Impellers and spacers on a pump shaft are clamped by a nut from below. At the top they push against a split ring in a shaft groove, and its two loose halves would fall out by themselves. We need one piece that passes the force to the halves and keeps them in.

Datum: top face of the uppermost spacer, on the shaft axis, z up.

- Shaft: 12 mm, 3,500 rpm.
- Spacer: 12.2 mm bore, 15 mm outside; pushes up with 4 kN.
- Split ring: 15 mm outside, 2 mm thick, from z 4 to z 6.

The halves are laid in first; your piece then comes up the shaft from the lower end. Later, pump chambers with 33 mm holes are lowered over it.

It runs in coolant of up to 60 °C. Quantity: 8,000 a year.

Once the nut is tight, whatever carries the force is also pressed up against the split ring. So a plain collar with a recess in its top can do both jobs, and nothing else has to hold it.

I turn it from stainless 304 tube. The recess is 15.1 mm wide and 2 mm deep: it takes the halves over their full thickness with 0.05 mm round them, so they cannot leave the groove. The bore is 12.2 mm and slides along the shaft.

Below the recess 4 mm of solid collar remains between spacer and split ring. Both bear on the same ring of metal, 12.2 to 15 mm across, so the force runs straight through: 4,000 / 59.8 = 67 MPa, in compression.

At 18 mm outside, a wall of 1.45 mm hoops the halves, and the chambers' 33 mm holes pass with 7.5 mm to spare on each side.

The model, in build123d:

```python
"""Stop collar. Its recess hoops the split ring"""

from build123d import *

SPLIT_RING, STOP_D, STOP_L, STOP_RECESS = (9.7, 15, 2), 18, 6, 15.1  # its groove bears 8.5 kN; the shaft nut, at 7 N m, draws 4 kN
SPACER_BORE = 12.2
ON = (Align.CENTER, Align.CENTER, Align.MIN)

with BuildPart() as collar:
    Cylinder(STOP_D / 2, STOP_L, align=ON)
    with Locations((0, 0, STOP_L)):
        CounterBoreHole(SPACER_BORE / 2, STOP_RECESS / 2, SPLIT_RING[2])

result = collar.part
```
